We need the piece that sits on a lathe spindle between the rear bearings and the main belt pulley. It has two jobs: it passes the lock nut's clamping force, up to 20 kN, from pulley to bearing, and it drives the spindle encoder by a timing belt, one turn for one turn.

Measure from the bearing's rear face, going rearward. The pulley's front face is at 51 mm. The spindle journal is 80 mm. Both neighbours offer a flat face from 82 mm diameter outward; a keyway 12 mm wide cuts into the pulley's, to 43.3 mm from the axis. A fixed bearing cap with an 89.6 mm bore surrounds the spindle from 4 to 14 mm, and must not be touched. It has no spigot: four M6 screws in 6.6 mm holes hold it.

The belt is a 680-5M, 9 mm wide, with its middle at 24 mm. The encoder's pulley has 60 teeth and flanges, at 190 mm centres. Speed reaches 5,000 rpm, in a dry belt room. We build 120 a year.

One ring can do both jobs, so nothing extra has to be keyed to the spindle. It is turned from C45 tube and blackened. The ends are ground, because they clamp the bearing and any error there would tilt its inner ring.

The body is 51 mm long with an 80.05 mm bore, an easy slide on the journal. Its 89 mm outside leaves 0.3 mm all round inside the cap, if that sits true. The cap's screws let it sit 0.3 mm off centre, enough to rub, so its bore must be clocked from the spindle to within 0.1 mm before they are tightened and the ring goes on. The contact from 82 to 89 mm, less the keyway, is 910 mm², so 20 kN gives 22 N/mm².

One-to-one drive means 60 teeth. At 5 mm pitch the rim is 94.35 mm across. The tooth gaps are 3.2 mm rounds, and their floor lies at 90.15 mm, just above the body, so a cutter fed along the axis runs out freely at both sides. Left plain, their mouths would close in to 3.04 mm and have sharp edges, which would cut into the fillets at the roots of the belt's teeth. So the tooth tips are rounded by 0.4 mm: the gap no longer narrows toward its mouth, and each tooth keeps a land of 0.9 mm. A 5M form cutter for 60 teeth mills gap and tips together. The rim is 14 mm wide, from 17 to 31 mm: 3 mm clear of the cap, with 2.5 mm to spare on each side of the belt. It needs no flanges, since the encoder's pulley has them.

The model, in build123d:

```python
"""Encoder ring.

z = 0 is the rim's rear face and z points forward: the bearing's rear face lies at z = 31, the pulley's front face at z = -20.
REAR_BEARING_Z, PULLEY_Z and TIMING_Z are places along the spindle, measured from the face of its nose.
"""

from build123d import *

REAR_BEARING_Z = (-312, -334)
PULLEY_Z = -445
PULLEY_W = 60
TIMING_TEETH = 60
TIMING_D = 94.35
TIMING_Z = -365
TIMING_W = 14
X, Y, Z = Vector(1, 0, 0), Vector(0, 1, 0), Vector(0, 0, 1)
CUT = Mode.SUBTRACT


def across(axis, at):
    return {"X": Plane.YZ.offset(at), "Y": Plane.XZ.offset(-at), "Z": Plane.XY.offset(at)}[axis]


def along(axis):
    return {"X": X, "Y": Y, "Z": Z}[axis]


def rounds(axis, d, start, end, centres=((0, 0),), mode=Mode.ADD):
    with BuildSketch(across(axis, start)) as section:
        with Locations(*[tuple(c[:2]) for c in centres]):
            Circle(d / 2)
    extrude(section.sketch, end - start, dir=along(axis), mode=mode)


def bores(axis, d, start, end, centres=((0, 0),)):
    rounds(axis, d, start, end, centres, CUT)


TIMING_GAP, TIMING_TIP = 3.2, 0.4  # the gaps' width, and the rounding of the tooth tips, which spares the roots of the belt's teeth


def timing_rim(inset=0):
    rounds("Z", TIMING_D, inset, TIMING_W - inset)
    with PolarLocations((TIMING_D - 1) / 2, TIMING_TEETH):
        Cylinder(TIMING_GAP / 2, 3 * TIMING_W, mode=CUT)


with BuildPart() as pulley:  # also the spacer between the rear bearings and the belt pulley
    timing_rim()
    fillet(pulley.edges().filter_by(Axis.Z), TIMING_TIP)  # so far only the mouths of the gaps have edges along z
    rounds("Z", 89, PULLEY_Z + PULLEY_W - TIMING_Z, REAR_BEARING_Z[1] - TIMING_Z)
    bores("Z", 80.05, -30, 40)

result = pulley.part
```
